A 5 mm braided lead enters a desktop arm's hollow forearm from a free loop behind the elbow, which flexes over 175° of travel. Please design what holds the lead at that entry, so that neither the loop's pull nor the metal edge reaches the run inside.

The entry is a square window, 9 x 9, in a wall 4 mm thick. The wall leans 36° forward from upright, and the lead passes level through the window's middle. The forearm is split down the window's centre, upright along the lead: the left half is in place first, the lead is laid in with both plugs already fitted, and the right half closes last. The piece goes in from the right. There is free space on both faces of the wall for at least 3 mm. Dry indoor use, 300 a year.

The plugs are already on the lead, so it can't be threaded through a closed ring. A slot 3.5 wide runs from the hole to the right side, and the 5 mm lead is pressed in through it. The hole is 4.8, so it grips by 0.2. When the forearm closes, the bush can't come out again.

PA12 gives enough to let the lead past the slot and is kinder to the braid than a milled edge. It is sintered from powder: the hole runs level while the body leans with the wall, and printing makes that skew shape without a tool. The loop bends over the hole's outer mouth whenever the elbow moves, and a plain edge, only 54° sharp at the top of that mouth, would fray the braid. So both mouths, with the slot's edges there, are rounded by 1. The lips between hole and slot are rounded by 2, so that the mouths' rounding runs on without a corner. That leaves 5.7 of the hole's 8.2 length to grip the lead.

The body is 8.4 high and 8.8 wide in the 9 mm window. Flanges 1 mm thick stand 1.5 beyond the window above and below, on both faces of the wall. They are 4.6 apart over the 4 mm wall, so they carry the loop's pull either way.

The model, in CadQuery:

```python
"""Elbow bush, drawn where it sits in the forearm.

The origin is on the elbow's axis, in the plane of the split; x runs along the forearm and z up.
The lead's middle is at z = 64, and the forearm's right half lies towards +y.
"""

import math
import cadquery as cq

FORE_CRANK = 64
RELIEF = 0.3  # the bush's clearance above and below in the window, and on each face of the wall
LEAD_SLOT = 9
ROOT_WALL = 4
FORE_R = 30
BEAM_Z = (FORE_CRANK - 15, FORE_CRANK + 15)
FORE_BACK = 21
LINK_LEAD_D = 5
MOUTH = 1  # rounding of the hole's mouths, which the loop bends over
LIP = 2  # rounding between hole and slot; wider than MOUTH, so that the mouths' rounding can follow it


def on_back(z, inset):
    """The point at the height z that lies inset under the forearm's sloping back."""
    normal = math.atan2(BEAM_Z[1], FORE_BACK) + math.acos(FORE_R / math.hypot(FORE_BACK, BEAM_Z[1]))
    return (FORE_R - inset - z * math.sin(normal)) / math.cos(normal), z


def make_elbow_bush():
    """It lies in the window between the forearm's halves, and grips the lead, which is pushed in from the side."""
    half, near, far = LEAD_SLOT / 2, -RELIEF, ROOT_WALL + RELIEF
    edge = [(half + 1.5, near - 1), (half + 1.5, near), (half - RELIEF, near), (half - RELIEF, far), (half + 1.5, far), (half + 1.5, far + 1)]
    section = [on_back(FORE_CRANK + way * z, inset) for way in (1, -1) for z, inset in edge[::way]]
    bush = cq.Workplane("XZ").polyline(section).close().extrude(half - 0.1, both=True)

    keyhole = (
        cq.Sketch()
        .circle((LINK_LEAD_D - 0.2) / 2)
        .push([(LEAD_SLOT / 2, 0)])
        .rect(LEAD_SLOT, LINK_LEAD_D - 1.5)
        .reset()
        .clean()
        .vertices("<X")
        .fillet(LIP)
    )
    bush = bush.cut(cq.Workplane("YZ", origin=(0, 0, FORE_CRANK)).placeSketch(keyhole).extrude(FORE_R))

    # The mouths' edges: near the lead, inside the bush's sides, and not along the hole.
    inner = cq.selectors.BoxSelector(
        (0, 0.2 - half, FORE_CRANK - LINK_LEAD_D / 2),
        (FORE_R, half - 0.2, FORE_CRANK + LINK_LEAD_D / 2),
    )
    return bush.edges("not |X").edges(inner).fillet(MOUTH)


result = make_elbow_bush()
```
